- Sits on the thumb tip of a leather glove and takes the line that pulls the thumb open.
- Datum: the thumb's last joint. The leather is 10 mm in radius there and tapers to a round end of 8 mm radius, 29 mm out.
- Two line studs stand on the nail side, 6 and 20.5 mm from the joint. Each has a collar with a 7.9 mm base, which must sit flat 1.7 mm above the leather and takes a 6 mm post 0.8 mm deep.
- The stud's 2.5 mm shank is riveted 1.5 mm below the post's top, where its rolled end is 4 mm across and 0.4 mm thick.
- The line pulls toward the wrist with up to 58 N, 5 mm above the leather.
- Thumbs differ in thickness, and the joint must still bend.
- 40 a year; no moulding tools.

The line would tip a stud set in bare leather, so a stiff cap has to spread its pull over the fingertip. I sinter it from PA12 powder: the nylon is tough in a thin wall, and the closed, tapered shape needs no supports.

The wall is 1.5 mm, with 0.1 mm of play for cement. Under each stud it grows into a flat seat with a 6 mm post that centres the collar. A 4.4 mm hollow underneath keeps the stud's rolled end off the leather.

A 1.5 mm slit along the palm side lets the thimble spring open on a thicker thumb. The open end is cut at 15 degrees and starts about 6 mm nearer the tip on the palm side, so the joint can bend.

There is a window over the nail, between the studs, and a slot of 11 x 3.5 mm near the tip. The window is cut 9 x 12 mm, but the two seats reach into its ends and leave about 6.7 mm between them.

CAD program (build123d, mm):

```python
"""Thumb thimble. Carries the last two studs outside the leather, and spreads the line's pull over the fingertip; it has a window over the nail and one at the tip."""

import math
from collections import namedtuple
from build123d import *

THIMBLE_T, THIMBLE_SLANT, THIMBLE_PLAY, NAIL_WINDOW, TIP_WINDOW, TIP_WINDOW_ANGLE = 1.5, 15, 0.1, (4.5, 6), (11, 3.5), 50
THIMBLE_SLIT = 1.5  # along the palm side, so that it springs open on a thicker finger
BOSS_TOP, BOSS_H = THIMBLE_T + 2 * THIMBLE_PLAY, 2.6  # the flat seats of a thimble's collars, above the leather
Tip = namedtuple("Tip", "length root end")  # the last phalanx: length and radii
TIPS = {"Finger": Tip(29, 8.7, 7.3), "Little": Tip(28, 8, 7), "Thumb": Tip(29, 10, 8)}
TIP_STUDS = (6, 8)  # from the last joint, and from a point 0.5 short of the tip
COLLAR_D, COLLAR_H, COLLAR_ROOF = 8.5, 4.5, 1  # COLLAR_H is the height of the glove's other collars; here it only sets how far the hollow is cut
TIP_COLLAR_H = 1.8
TIP_COLLAR_TOP = BOSS_TOP + TIP_COLLAR_H
STUD_SHANK = 2.5
STUD_GRIP = 2.5
POST_D, ROLL_ROOM = 6, 4.4  # the post, which enters the collar, and its hollow for the stud's rolled end
CHAMFER = 0.3  # of the small round pieces


def tip_radius(tip, x):
    return tip.root + (tip.end - tip.root) * x / (tip.length - tip.end)


def tip_body(tip, grow):
    with BuildPart() as body:
        with BuildSketch():
            with BuildLine():
                side = Polyline((tip.length + grow, 0), (-4, 0), (-4, tip_radius(tip, -4) + grow), (tip.length - tip.end, tip.end + grow))
                RadiusArc(side @ 1, side @ 0, tip.end + grow)
            make_face()
        revolve(axis=Axis.X)
    return body.part


def tip_seats(tip):
    """The two studs' places on the leather of a last phalanx."""
    taper = math.degrees(math.atan((tip.root - tip.end) / (tip.length - tip.end)))
    return [Pos(x, 0, tip_radius(tip, x)) * Rot(Y=taper) for x in (TIP_STUDS[0], tip.length - TIP_STUDS[1] - 0.5)]


def stud_post(low, top):
    """Rises from so far above the leather to the roof of a collar whose top is given."""
    with BuildPart() as post:
        with BuildSketch(Plane.XY.offset(low)):
            Circle(POST_D / 2)
        extrude(amount=top - COLLAR_ROOF - low)
        chamfer(post.edges().sort_by(Axis.Z)[-1], CHAMFER)
    return post.part


def stud_hole(top):
    """Through a post, with room underneath for the stud's rolled end."""
    with BuildPart() as hole:
        with Locations((0, 0, top - STUD_GRIP)):
            Cylinder(STUD_SHANK / 2, STUD_GRIP, align=(Align.CENTER, Align.CENTER, Align.MIN))
            Cylinder(ROLL_ROOM / 2, COLLAR_H, align=(Align.CENTER, Align.CENTER, Align.MAX))
    return hole.part


size = "Thumb"

tip = TIPS[size]
seats = tip_seats(tip)
with BuildPart() as thimble:
    add(tip_body(tip, THIMBLE_T + THIMBLE_PLAY))
    with BuildSketch(Plane.XY):
        with Locations(((seats[0].position.X + seats[1].position.X) / 2, 0)):
            Ellipse(*NAIL_WINDOW)
    extrude(amount=2 * tip.root, mode=Mode.SUBTRACT)
    with Locations(*[seat * Pos(0, 0, BOSS_TOP) for seat in seats]):
        Cylinder(COLLAR_D / 2 - CHAMFER, BOSS_H, align=(Align.CENTER, Align.CENTER, Align.MAX))
    with Locations(*seats):
        add(stud_post(BOSS_TOP, TIP_COLLAR_TOP))
        add(stud_hole(TIP_COLLAR_TOP), mode=Mode.SUBTRACT)
    add(tip_body(tip, THIMBLE_PLAY), mode=Mode.SUBTRACT)
    with BuildSketch(Plane(Pos(tip.length - tip.end, 0, 0) * Rot(Y=TIP_WINDOW_ANGLE))):
        SlotOverall(*TIP_WINDOW, rotation=90)
    extrude(amount=2 * tip.end, mode=Mode.SUBTRACT)
    with BuildSketch(Plane.XY):
        SlotCenterToCenter(2 * (tip.length - tip.end), THIMBLE_SLIT)
    extrude(amount=-2 * tip.root, mode=Mode.SUBTRACT)
    split(bisect_by=Plane(Pos(0.8, 0, tip.root) * Rot(Y=90 - THIMBLE_SLANT)), keep=Keep.TOP)

result = thimble.part
```
